Where a person has ears, a humanoid robot's helmet has a flat round seat on each side, 74.4 mm in diameter and 82 mm from the head's middle plane, and this part closes it. It is glued on, the helmet is painted nylon, and the only loads are knocks from visitors and from lifting the robot out of its transport. A hundred are needed a year, and the same piece should serve on the left and the right. On each side one of the helmet's screws goes in through a 6 mm hole that cuts into the seat's edge, centred 20 mm behind the seat's centre and 33 mm below it, and it must come out again for work on the head.

One piece for both sides means a shape that is symmetric about its upright middle plane, so I start from a round disc. At 74 mm it fits the seat with 0.2 mm to spare all round. A plain disc, though, would cover part of the helmet screw's hole: that hole's centre is 38.6 mm from the pod's, so its edge comes in to 35.6 mm, and the pod reaches out to 37 mm. With 1.4 mm covered, the screw's 5.5 mm head couldn't pass once the pod is glued on. So the rim has two notches of 7 mm diameter, right through from front to back, centred 20 mm to either side of the upright middle plane and 33 mm below the pod's centre. One clears the screw, and the other keeps the piece fit for both sides. The notch is 0.5 mm larger than the hole all round, so the pod is turned until the two line up before the glue sets.

The back is recessed 2.5 mm inside a 50 mm circle. It bears only on the 12 mm wide outer ring, so a slightly bulged middle can't make it rock. The front rises in bevels to 15 mm, so a knock tends to glance off and not catch an edge. A shallow ring groove and two small blind holes low on the face are mirrored left to right.

PA12 matches the helmet in expansion, which is kind to the glue, and takes the same filler and paint. Sintering needs no tool for a styled piece like this.

The model, in CadQuery:

```python
"""Ear pod. On its own axis z, with y upward."""

import math
import cadquery as cq

EAR = (82, 0, 1555, 74)


def both(points):
    """The points and their mirror images across x = 0."""
    return [(s * p[0], *p[1:]) for p in points for s in ((1, -1) if p[0] else (1,))]


def polar(radius, angle):
    return radius * math.cos(math.radians(angle)), radius * math.sin(math.radians(angle))


def spun(profile):
    """The solid of revolution of a profile of (diameter, z)."""
    return cq.Workplane("XZ").polyline([(d / 2, z) for d, z in profile]).close().revolve(360, (0, 0), (0, 1))


d = EAR[3]
pod = spun([(0, 2.5), (d - 24, 2.5), (d - 24, 0), (d, 0), (d, 4), (d - 4, 9), (d - 14, 13), (d - 28, 15), (d - 30, 13.5), (d - 34, 13.5), (d - 36, 15), (0, 15)])
pod = (
    pod.copyWorkplane(cq.Workplane("XY", origin=(0, 0, 20)))
    .pushPoints(both([polar(d / 2 - 6, -25)]))
    .cboreHole(4, 7, 12, depth=14)
)
pod = (
    pod.copyWorkplane(cq.Workplane("XY", origin=(0, 0, 20)))
    .pushPoints(both([(20, -33)]))
    .hole(7, 21)  # notches right through the rim, for the helmet's screw on either side
)

result = pod
```
